Fixed base of a linear axis, along which a roller carriage runs. Heights are from the base, sideways sizes from the centreline.

- Length 1,010 mm.
- Holds two steel rods, Ø10, 61 mm to either side and 96 high, with their outer sides bare for rollers.
- Carries a steel rack, 24 x 24 x 1,000, underside 90 high, back 33 to the near side. Eight M6 screws at 125 pitch stand 10 from its back, the first 80 from the beam's left end; a Ø6 dowel stands 31 before it.
- End plates: four M10 at ±60, 20 and 60 high.
- Bolts to frames by 8 mm T-slots on a 40 grid.
- Four sensors, a junction box and an earth screw sit on the far side, in a T-slot 60 high; their M5 nuts enter from both ends.
- Under the carriage, stay below 82 outside the rods, below 108 at them and below 95 between them; and below 93 under the pinion, from 13 near to 34 far.
- Loads: 730 N down and 1.9 kN inward at a roller; 1.55 kN along the rack, 600 N against its back and, from its helical teeth, 550 N up or down.
- 10 to 40 °C; 300 a year.

A constant section with slots along its whole length calls for an extrusion. 6063-T6 suits thin-walled chambers, which keep the mass down.

The body is 160 x 80 mm, with two ribs rising to 107. The rods lie in the ribs' outer faces, their centres only 5 mm above the floor between them, so the side load hardly bends the ribs. Each rod's centre lies 1.5 mm inside the face. Rolled lips close the opening to 9.5 mm and hold the rod without screws.

Base, sides and seats are extruded 1 mm over size. Base and sides are milled first, and the seats from them, so that bow and twist don't reach the guide.

The rack's seat has a 3 mm shoulder behind it for the side load, and a 12 mm land that gives the M6 screws two diameters of thread. The dowel stands in a slot across the seat. It fixes the rack lengthwise, while the shoulder alone aligns it. Widened slot ends let nuts drop in.

The part in CadQuery (millimetres):

```python
"""Beam. The origin lies in the base, on the centreline and midway along, 505 from the left end; x points right, y to the far side."""

from math import tan
import cadquery as cq

TAP_DRILL = {3: 2.5, 4: 3.3, 5: 4.2, 6: 5.0, 8: 6.8, 10: 8.5}
BEAM_L, BEAM_W, BEAM_H, BEAM_R, FOOT_R = 1010, 160, 80, 2.5, 5
BEAM_STOCK = 1  # extruded on base, sides and seats; base and sides are milled first, and the seats of rods and rack from them
FLOOR_Z = 91
RIB_FOOT, RIB_IN, RIB_OUT, RIB_TOP, RIB_R = 48, 52, 62.5, 107, 2
ROD_D = 10
ROD_Y = 61
ROD_Z = 96
SLOT_W, SLOT_LIP, SLOT_INSIDE, SLOT_SHOULDER, SLOT_DEPTH = 8.2, 4, 16.4, 7, 12  # T-slot 8 of the 40 series
SIDE_SLOT_Z = (20, 60)
BASE_SLOT_Y = (20, 60)  # mounting slots underneath
GROOVE_Z, GROOVE_W, GROOVE_DEPTH = (40, 76), 2, 1.5
ENTRY_L, ENTRY_W = 27, 18  # where slot nuts drop in
NEAR_ENTRIES = [(-BEAM_L / 2, z) for z in SIDE_SLOT_Z]
FAR_ENTRIES = [(end * BEAM_L / 2, z) for end in (-1, 1) for z in SIDE_SLOT_Z]
BASE_ENTRIES = [(-BEAM_L / 2, way * y) for way in (-1, 1) for y in BASE_SLOT_Y]
PORT_Y, PORT_THREAD, PORT_DEPTH = 60, 10, 25
PORTS = [(side * PORT_Y, z) for z in SIDE_SLOT_Z for side in (-1, 1)]
WALL, WEB = 4, 4  # chambers and walls
SEAT_Z, SEAT_W, LAND_T = 90, 28, 12  # milled rack seat and the land under it
SHOULDER_Z = 93  # locates the rack's back
RACK_BACK_Y = -33
RACK_HOLE_Y, RACK_HOLE_PITCH, RACK_HOLES, RACK_FIRST_HOLE = RACK_BACK_Y + 10, 125, 8, -425
RACK_HOLE_X = [RACK_FIRST_HOLE + k * RACK_HOLE_PITCH for k in range(RACK_HOLES)]
DOWEL_D, DOWEL_OUT = 6, 31
DOWEL_X = [RACK_HOLE_X[0] - DOWEL_OUT, RACK_HOLE_X[-1] + DOWEL_OUT]
DOWEL_DEPTH = 7
DOWEL_SLOT_L, DOWEL_SLOT_W = 8, DOWEL_D + 0.02


def left_end():
    """The workplane of the section, (y, z) on the beam's left end."""
    return cq.Workplane("YZ", origin=(-BEAM_L / 2, 0, 0))


def outline(points):
    """A closed wire through corners (y, z), or (y, z, radius) where they are rounded."""
    corners, ends = [cq.Vector(p[0], p[1]) for p in points], []
    for k, (point, corner) in enumerate(zip(points, corners)):
        back, on = (corners[k - 1] - corner).normalized(), (corners[(k + 1) % len(corners)] - corner).normalized()
        reach = point[2] / tan(back.getAngle(on) / 2) if point[2:] else 0
        ends.append((corner + back * reach, corner + on * reach))
    wire = left_end().moveTo(ends[0][1].x, ends[0][1].y)
    for start, end in ends[1:] + ends[:1]:
        wire = wire.lineTo(start.x, start.y)
        if (end - start).Length > 1e-6:
            wire = wire.tangentArcPoint((end.x, end.y), relative=False)
    return wire.close()


def mirrored(points):
    """The same corners on the near side, in reverse order."""
    return [(-p[0], *p[1:]) for p in points[::-1]]


def t_slot():
    """A T-slot's corners as (across, depth), from one lip round to the other."""
    back = SLOT_INSIDE / 2 - (SLOT_DEPTH - SLOT_SHOULDER)
    half = [(SLOT_W / 2, -BEAM_STOCK, 0.5), (SLOT_W / 2, SLOT_LIP, 0.5), (SLOT_INSIDE / 2, SLOT_LIP, 0.5), (SLOT_INSIDE / 2, SLOT_SHOULDER, 1), (back, SLOT_DEPTH, 1)]
    return [(-a, d, r) for a, d, r in half] + half[::-1]


def beam_half():
    """The far half of the extruded outline as (y, z), from the base round to the floor between the ribs."""
    side = BEAM_W / 2
    groove = [(-GROOVE_W / 2, -BEAM_STOCK, 0.4), (-GROOVE_W / 2, GROOVE_DEPTH, 0.4), (GROOVE_W / 2, GROOVE_DEPTH, 0.4), (GROOVE_W / 2, -BEAM_STOCK, 0.4)]
    points = [(y + a, d, r) for y in BASE_SLOT_Y for a, d, r in t_slot()] + [(side + BEAM_STOCK, -BEAM_STOCK, FOOT_R)]
    for slot_z, groove_z in zip(SIDE_SLOT_Z, GROOVE_Z):
        points += [(side - d, slot_z + a, r) for a, d, r in t_slot()] + [(side - d, groove_z + a, r) for a, d, r in groove]
    return points + [(side + BEAM_STOCK, BEAM_H, BEAM_R), (RIB_OUT, BEAM_H, 1), (RIB_OUT, RIB_TOP, RIB_R), (RIB_IN, RIB_TOP, 1)]


def chamber(ceiling):
    """The far chamber as (y, z): it follows slots and screw ports at one wall's distance."""
    boss, boss_top, slope = SLOT_INSIDE / 2 + WALL - 0.5, SLOT_DEPTH + WALL - 0.5, SLOT_DEPTH - SLOT_SHOULDER + 2
    port, inner, ledge = PORT_THREAD / 2 + WALL, BEAM_W / 2 - WALL - 1, BEAM_H - WALL - 1
    (y1, y2), (z1, z2) = BASE_SLOT_Y, SIDE_SLOT_Z
    points = [(WEB / 2, boss_top + 5), (WEB / 2 + 5, boss_top), (y1 + boss - slope, boss_top), (y1 + boss, boss_top - slope), (y1 + boss, WALL),
              (y2 - boss, WALL), (y2 - boss, boss_top - slope), (PORT_Y - port, boss_top - 4), (PORT_Y - port, z1 + 4), (PORT_Y - 4, z1 + port),
              (inner - 8, z1 + port), (inner - 5, z1 + boss), (inner, z1 + boss), (inner, z2 - boss), (inner - 5, z2 - boss), (inner - 8, z2 - port),
              (PORT_Y - 4, z2 - port), (PORT_Y - port, z2 - 4), (PORT_Y - port, z2 + 4), (PORT_Y - 4, z2 + port), (inner - 8, z2 + port),
              (inner - 4, ledge), (RIB_IN, ledge), (RIB_IN - (ceiling - ledge), ceiling), (WEB / 2, ceiling)]
    return [(*p, 1.5) for p in points]


def extrusion():
    """The beam as extruded, before milling."""
    shoulder = RACK_BACK_Y + BEAM_STOCK
    floor = [(RIB_FOOT, FLOOR_Z, 1), (shoulder, FLOOR_Z), (shoulder, SHOULDER_Z), (-RIB_FOOT, SHOULDER_Z, 1)]
    core = BASE_SLOT_Y[0] - SLOT_INSIDE / 2 - WALL + 0.5
    core_points = [(-core, WALL, 1.5), (core, WALL, 1.5), (core, WALL + 4, 1.5), (0, WALL + 4 + core, 1.5), (-core, WALL + 4, 1.5)]
    body = outline(beam_half() + floor + mirrored(beam_half())).extrude(BEAM_L)
    for points in (chamber(FLOOR_Z - WALL - 1), mirrored(chamber(SEAT_Z - LAND_T)), core_points):
        body = body.cut(outline(points).extrude(BEAM_L))
    return body.cut(left_end().pushPoints(PORTS).circle(TAP_DRILL[PORT_THREAD] / 2).extrude(BEAM_L))


# milled base and sides
beam = extrusion().intersect(cq.Workplane("XY").box(BEAM_L, BEAM_W, RIB_TOP, centered=(True, True, False)))

# the rods' seats
beam = beam.cut(left_end().pushPoints([(-ROD_Y, ROD_Z), (ROD_Y, ROD_Z)]).circle(ROD_D / 2).extrude(BEAM_L))

# rack seat
beam = beam.cut(
    cq.Workplane("XY", origin=(0, RACK_BACK_Y + SEAT_W / 2, SEAT_Z))
    .box(BEAM_L, SEAT_W, RIB_TOP - SEAT_Z, centered=(True, True, False))
)

# M6 through the land
seat = cq.Workplane("XY", origin=(0, 0, SEAT_Z))
beam = beam.cut(seat.pushPoints([(x, RACK_HOLE_Y) for x in RACK_HOLE_X]).circle(3).extrude(-LAND_T))

# the dowel's slot
beam = beam.cut(
    cq.Workplane("XY", origin=(DOWEL_X[0], RACK_HOLE_Y, SEAT_Z))
    .slot2D(DOWEL_SLOT_L, DOWEL_SLOT_W, 90)
    .extrude(-DOWEL_DEPTH)
)

# nut entries
for face, entries, depth in (
    (cq.Workplane("XZ", origin=(0, -BEAM_W / 2, 0)), NEAR_ENTRIES, -SLOT_SHOULDER),
    (cq.Workplane("XZ", origin=(0, BEAM_W / 2, 0)), FAR_ENTRIES, SLOT_SHOULDER),
    (cq.Workplane("XY"), BASE_ENTRIES, SLOT_SHOULDER),
):
    beam = beam.cut(face.pushPoints(entries).slot2D(2 * ENTRY_L, ENTRY_W).extrude(depth))

# tapped ports
for end in (-1, 1):
    beam = beam.cut(
        cq.Workplane("YZ", origin=(end * BEAM_L / 2, 0, 0))
        .pushPoints(PORTS)
        .circle(PORT_THREAD / 2)
        .extrude(-end * PORT_DEPTH)
    )

result = beam
```
